- Keeps a hydraulic cylinder at mid-height on its upright anchor pin, between two aluminium plates in the base of a subsea arm. One sits above the cylinder, one below.
- Pin: 20 mm across.
- The plates' inner faces are 84 mm apart. From the middle between them, the cylinder's bronze bush flanges, 30 mm across, end 26.9 mm up and 26.9 mm down.
- The cylinder swings about 6° round the pin and must not bind.
- Load: the cylinder's weight, under 50 N.
- Seawater, no grease.
- Ten arms a year, so 20 pieces.

Each side leaves 42 − 26.9 = 15.1 mm. The spacer is 15.0 mm long, so the cylinder stays central with 0.1 mm of play a side and swings freely. The length must be held for that: at the usual ±0.2 mm for turned parts, two long spacers would take up 0.4 mm, twice the play there is, and clamp the cylinder. Turn them to 15.0 mm +0/−0.1.

Acetal slides on the bronze flange without grease, doesn't corrode, and keeps the bronze from touching the aluminium plate in seawater. Strength is no issue: 50 N on a ring of 295 mm² is 0.2 MPa.

It is turned from rod. The 20.2 mm bore slips over the pin. The outside is 28 mm, just inside the 30 mm flange, which leaves a wall of 3.9 mm. Both outer edges have a 0.3 mm chamfer.

The part in OpenSCAD (millimetres):

```openscad
// Anchor spacer. z runs along the pin from one end of the spacer, not from the middle between the plates.

$fn = 96;

PIN = 20;
END_PLAY = 0.1;
BUSH_LIP = 1.5;
GAP = BUSH_LIP + END_PLAY;
BASE_HEIGHT = 116;
BASE_PLATE = 16;
AZIMUTH_LEVEL = BASE_HEIGHT / 2;
FORE_INNER = 27;
SMALL_HALF = FORE_INNER - GAP;

module tube_section(bore, d, length, edge = 0.3) {
    polygon([
        [bore / 2, 0],
        [d / 2 - edge, 0],
        [d / 2, edge],
        [d / 2, length - edge],
        [d / 2 - edge, length],
        [bore / 2, length]
    ]);
}

rotate_extrude()
    tube_section(PIN + 0.2, 28, AZIMUTH_LEVEL - SMALL_HALF - GAP - BASE_PLATE);
```
